The foot carries the upright mast of a pipetting head on a horizontal rail carriage. Datum: middle of the carriage's top; x along the slide, y rearward, z up.

- Carriage: 60 x 40 mm, M3 threads at x ±14, y ±14. Its rail is 24 mm wide, top at z -6.
- Mast: rear face at y 19, bottom at z 9; M5 threads at x ±30, z 16 and 28; 3 mm dowels at x ±20, z 22.
- Two M6 spring rods: x ±28, y -2.5.
- Ball plunger M8 x 16: x 0, y 28, lower end at z -12.3, fitted from above.
- Two links: pivot axis y 33, z 0; inner faces at x ±48. Each turns on a stud whose spigot, 8 mm in diameter and 2 mm long, sits in the foot's side; an M5 screw through the stud reaches 13.2 mm into the foot.
- End bumpers: touch at x ±50, y 17, between z -13 and -8.

The deck lies at z -13, and fixed posts reach back to y -21. Fitting tips puts 480 N on the head; less 120 N from the hand, the links pull up with 360 N. Wiped with ethanol; 200 a year.

Mast, spring rods and links all take their position from this part, so it is milled from one block of 6061-T6, 100 x 59 x 45 mm, then tumbled and anodised.

The carriage sits in a bay and lies against its rear wall, so a milled face squares the slide and not the play in four screws. A tunnel 26 mm wide clears the rail by 1 mm at each side and 2 mm above.

Over the carriage the plate is 9 mm thick, which makes the tapped holes for the M6 rods 1.5 diameters deep. The M3 heads are sunk 4 mm because the mast stands over the rear pair.

Two ears 10 mm thick back the mast. The 28 mm gap between them lets the plunger in from above. From the ears' front face rearward the foot is only 86 mm wide, which leaves 5 mm to each link.

The underside is at z -11: 2 mm clear of the deck, yet low enough to meet 3 mm of the bumpers' height. The front stops 2 mm short of the posts.

CAD program (build123d, mm):

```python
"""Foot."""

from build123d import *

PITCH = {2: 0.4, 2.5: 0.45, 3: 0.5, 4: 0.7, 5: 0.8, 6: 1, 8: 1.25}
CLEAR = {2: 2.4, 2.5: 2.9, 3: 3.4, 4: 4.5, 5: 5.5}
SINK = {2: 4.2, 2.5: 5, 3: 6, 4: 7.5, 5: 9}
SIDES = (-1, 1)


def pairs(x, *ys):
    """Places to the left and right of the middle."""
    return [(s * x, y) for y in ys for s in SIDES]


def row(pitch, count, middle=0):
    return [middle + pitch * (k - (count - 1) / 2) for k in range(count)]


DECK_RAIL = dict(l=360, w=24, h=8, pitch=40, n=9, m=4, sink=4.5, top=14, gap=3.4, cw=40, cl=60, bx=28, by=28, deep=3.6)
LIFT_RAIL = dict(l=150, w=15, h=10, pitch=40, n=4, m=3, sink=4.5, top=16, gap=4, cw=32, cl=58.8, bx=25, by=25, deep=4)
DOWEL_TIGHT = 2.98
NEST_Y = -16
RAIL_Y = 56
SEAT_DEEP = 1
STRIP_Y = 84
FOOT_W, FOOT_TAIL, FOOT_FRONT, FOOT_BACK, FOOT_LOW, FOOT_TOP, FOOT_R = 100, 86, -19, 40, -11, 9, 5.5
BAY_L, BAY_BACK, BAY_R, TUNNEL_W, TUNNEL_TOP = 68, DECK_RAIL["cw"] / 2, 3, 26, -4  # the carriage lies against the back of its bay
EAR_X0, EAR_T, EAR_TOP, EAR_SCREWS, EAR_DOWELS = 14, 10, 34, pairs(30, 16, 28), pairs(20, 22)
FOOT_SINK = 4
MAST_T = 12
HEAD_BACK = 43
COLUMN_Y = NEST_Y + HEAD_BACK
SADDLE_Y = 21
MAST_Y = COLUMN_Y + SADDLE_Y + LIFT_RAIL["top"] - SEAT_DEEP
EAR_Y = MAST_Y + MAST_T - RAIL_Y
PIN_D = 8
RODS = pairs(28, 26.5)
FOOT_RODS = [(x, y + COLUMN_Y - RAIL_Y) for x, y in RODS]
LINK_Y = 33
SPIGOT_L = 2
STUD_PLAY = 0.4
STUD_TAP = 15
UP = (0, 0, 1)
FRONT = (0, -1, 0)
ON, UNDER = (Align.CENTER, Align.CENTER, Align.MIN), (Align.CENTER, Align.CENTER, Align.MAX)


def at(x, y, z, out=UP):
    return Location(Plane((x, y, z), z_dir=out))


def flat(points, z, out=UP):
    """Places (x, y) on a level face."""
    return [at(x, y, z, out) for x, y in points]


def upright(points, y, out=FRONT):
    """Places (x, z) on a front or back face."""
    return [at(x, y, z, out) for x, z in points]


def drill(places, d, deep):
    with Locations(*places):
        Cylinder(d / 2, deep, align=UNDER, mode=Mode.SUBTRACT)


def core_deep(m, deep):
    return deep + 2 * PITCH[m]


def tap(places, m, deep):
    drill(places, m - PITCH[m], core_deep(m, deep))
    drill(places, m, deep)


def counterbore(places, m, sink, through):
    drill(places, CLEAR[m], through)
    drill(places, SINK[m], sink)


def box(w, y0, y1, z0, z1, x=0, mode=Mode.ADD):
    with Locations((x, (y0 + y1) / 2, z0)):
        Box(w, y1 - y0, z1 - z0, align=ON, mode=mode)


def carriage_holes(rail):
    return pairs(rail["bx"] / 2, *row(rail["by"], 2))


def foot_outline():
    with BuildSketch() as outline:
        with Locations((0, (FOOT_FRONT + FOOT_BACK) / 2)):
            Rectangle(FOOT_W, FOOT_BACK - FOOT_FRONT)
        fillet(outline.vertices().group_by(Axis.Y)[0], FOOT_R)
    return outline.sketch


with BuildPart() as foot:
    with BuildSketch(Plane.XY.offset(FOOT_LOW)):
        add(foot_outline())
    extrude(amount=EAR_TOP - FOOT_LOW)
    for s in SIDES:
        box(FOOT_W - FOOT_TAIL, EAR_Y, FOOT_BACK, FOOT_LOW, EAR_TOP, s * FOOT_W / 2, Mode.SUBTRACT)
    box(FOOT_W, FOOT_FRONT, EAR_Y, FOOT_TOP, EAR_TOP, mode=Mode.SUBTRACT)
    box(FOOT_W, EAR_Y + EAR_T, FOOT_BACK, FOOT_TOP, EAR_TOP, mode=Mode.SUBTRACT)
    box(2 * EAR_X0, FOOT_FRONT, FOOT_BACK, FOOT_TOP, EAR_TOP, mode=Mode.SUBTRACT)
    box(FOOT_W, -TUNNEL_W / 2, TUNNEL_W / 2, FOOT_LOW, TUNNEL_TOP, mode=Mode.SUBTRACT)
    with BuildSketch():
        with Locations((0, BAY_BACK)):
            RectangleRounded(BAY_L, FOOT_W, BAY_R, align=(Align.CENTER, Align.MAX))
    extrude(amount=FOOT_LOW, mode=Mode.SUBTRACT)
    counterbore(flat(carriage_holes(DECK_RAIL), FOOT_TOP), 3, FOOT_SINK, FOOT_TOP)
    drill(flat(FOOT_RODS, FOOT_TOP), 6, FOOT_TOP)
    drill([at(0, STRIP_Y - RAIL_Y, FOOT_TOP)], 8, FOOT_TOP - FOOT_LOW)
    drill(upright(EAR_SCREWS, EAR_Y), CLEAR[5], EAR_T)
    drill(upright(EAR_DOWELS, EAR_Y), DOWEL_TIGHT, EAR_T)
    studs = [at(s * FOOT_TAIL / 2, LINK_Y, 0, (s, 0, 0)) for s in SIDES]
    tap(studs, 5, STUD_TAP)
    drill(studs, PIN_D, SPIGOT_L + STUD_PLAY)

result = foot.part
```
